- Tells a safety switch when a robot's forearm goes too far up or down.
- Datum: the wrist pivot. The part is fixed to the forearm, which swings from 30° above level to 95° below; the wrist stays level.
- Inductive switch, 12 mm in diameter, in the wrist: 55 mm from the pivot, 147.5° round from straight ahead, counted upward. It senses steel at 2 mm, and its face is 3 mm above the forearm's mounting face.
- It must see steel throughout the travel and lose it 1.5° beyond either end. Fitters need a few degrees of adjustment.
- Mounting: two M5 threads, 77 mm from the pivot, 11° each side of the line back to the elbow.
- Keep clear of a 57 mm seal bore at the pivot, and within 65 mm radius on the wrist's side.
- No load; damp, dusty air. 300 yearly.

The switch needs a steel target whose ends are crisp, so the part is a flat sector with two radial edges. The travel of 125° plus 1.5° at each end makes it 128° wide, from 116° to 244° in the forearm's frame.

DC01 sheet of 2 mm leaves a 1 mm gap to the switch, half its sensing distance, and a laser cuts the whole outline and both slots at once. The cam is then painted, since bare DC01 rusts in damp air. The band runs from 32 to 62 mm radius: outside the seal's bore, inside the 65 mm limit, and wider than the 12 mm switch at 55. At that radius an edge moves 0.96 mm for each degree.

A tail reaches out to 86 mm for the screws, on the side away from the wrist. Its two slots are arcs about the pivot, so turning the cam by up to 4° each way shifts both trip angles together without changing the gap or the radius. What one end gains the other loses: at the full 4°, one would trip 5.5° beyond the travel and the other 2.5° inside it. So the slots only take up errors in the place of switch and threads, and the fitter must check the trip at both ends. If both come too early or both too late, the sector needs another width.

CAD program (CadQuery, mm):

```python
"""Switch cam."""

import math
import cadquery as cq

CLEARANCE = {3: 3.4, 4: 4.5, 5: 5.5, 6: 6.6, 8: 9, 10: 11, 12: 13.5}
LEVEL_RANGE = (-95, 30)
LEVEL_TRIP = 1.5
SWITCH_ANGLE = 147.5
CAM, CAM_SHEET, CAM_TAIL, CAM_SETTING = (32, 62), 2, (86, 22), 4  # radii; the tail's radius and half angle; degrees each way
CAM_SCREW_OUT = 77
CAM_SCREW_ANGLE = 11


def polar(radius, angle):
    return radius * math.cos(math.radians(angle)), radius * math.sin(math.radians(angle))


CAM_EDGES = (SWITCH_ANGLE - LEVEL_RANGE[1] - LEVEL_TRIP, SWITCH_ANGLE - LEVEL_RANGE[0] + LEVEL_TRIP)
CAM_SCREW_ANGLES = (180 - CAM_SCREW_ANGLE, 180 + CAM_SCREW_ANGLE)


def arc_slot(radius, middle, half, width):
    start, end = middle - half, middle + half
    inner, outer = radius - width / 2, radius + width / 2
    start_x, start_y = polar(radius, start)
    end_x, end_y = polar(radius, end)
    back_x, back_y = polar(width / 2, start - 90)
    ahead_x, ahead_y = polar(width / 2, end + 90)
    return (
        cq.Workplane("XY")
        .moveTo(*polar(outer, start))
        .threePointArc(polar(outer, middle), polar(outer, end))
        .threePointArc((end_x + ahead_x, end_y + ahead_y), polar(inner, end))
        .threePointArc(polar(inner, middle), polar(inner, start))
        .threePointArc((start_x + back_x, start_y + back_y), polar(outer, start))
        .close()
        .extrude(CAM_SHEET)
    )


def sector(radius, start, end):
    return (
        cq.Workplane("XY")
        .lineTo(*polar(radius, start))
        .threePointArc(polar(radius, (start + end) / 2), polar(radius, end))
        .close()
        .extrude(CAM_SHEET)
    )


cam = (
    sector(CAM[1], *CAM_EDGES)
    .union(sector(CAM_TAIL[0], 180 - CAM_TAIL[1], 180 + CAM_TAIL[1]))
    .cut(cq.Workplane("XY").circle(CAM[0]).extrude(CAM_SHEET))
)
cam = (
    cam.edges("|Z")
    .edges(cq.selectors.BoxSelector((-CAM_TAIL[0], -CAM_TAIL[0], 0), (-CAM[1] * 0.8, CAM_TAIL[0], CAM_SHEET)))
    .fillet(4)
)
for angle in CAM_SCREW_ANGLES:
    cam = cam.cut(arc_slot(CAM_SCREW_OUT, angle, CAM_SETTING, CLEARANCE[5]))

result = cam
```
